While a band saw runs with its doors shut, the user checks through an opening in the upper housing's side how the blade lies on the wheel; we need 3,000 panes a year to close that opening against dust and a broken blade. The opening is 44 mm wide and 68 mm high, and the pane lies on the inner face of the 2.66 mm wall, over four M3 threads at 54 x 76 mm. From the opening's middle, the housing's front lip is 36 mm away, and a switch pad begins 52 mm above.

The pane must stay clear to look through and must not shatter if a blade breaks, so it is polycarbonate, 3 mm thick. It is routed from flat sheet, which already has two clear faces; only the outline and four holes are cut.

At 64 x 86 mm it overlaps the opening by 10 mm at the sides and 9 mm at top and bottom. This gives the screws a land, and since the pane lies inside, a blow from within presses it on the wall and not on the screw heads. It still clears the front lip by 4 mm and the switch pad by 9 mm.

The holes are 3.4 mm for M3 screws, so the plastic can move a little as it warms. They leave 3.3 mm of material to the pane's edge. The corners are rounded to 3 mm.

The part in CadQuery (millimetres):

```python
"""Side window."""

import cadquery as cq

PANE_T = 3
CORNERS = [(-1, -1), (1, -1), (1, 1), (-1, 1)]
WINDOW_Y, WINDOW_Z, WINDOW_W, WINDOW_H = 119, 1737, 44, 68
WINDOW_SCREWS = [(WINDOW_Y + i * 27, WINDOW_Z + j * 38) for i, j in CORNERS]

result = (
    cq.Workplane("XY")
    .rect(WINDOW_W + 20, WINDOW_H + 18)
    .extrude(PANE_T)
    .edges("|Z")
    .fillet(3)
    .cut(
        cq.Workplane("XY")
        .pushPoints([(y - WINDOW_Y, z - WINDOW_Z) for y, z in WINDOW_SCREWS])
        .circle(3.4 / 2)
        .extrude(PANE_T)
    )
)
```
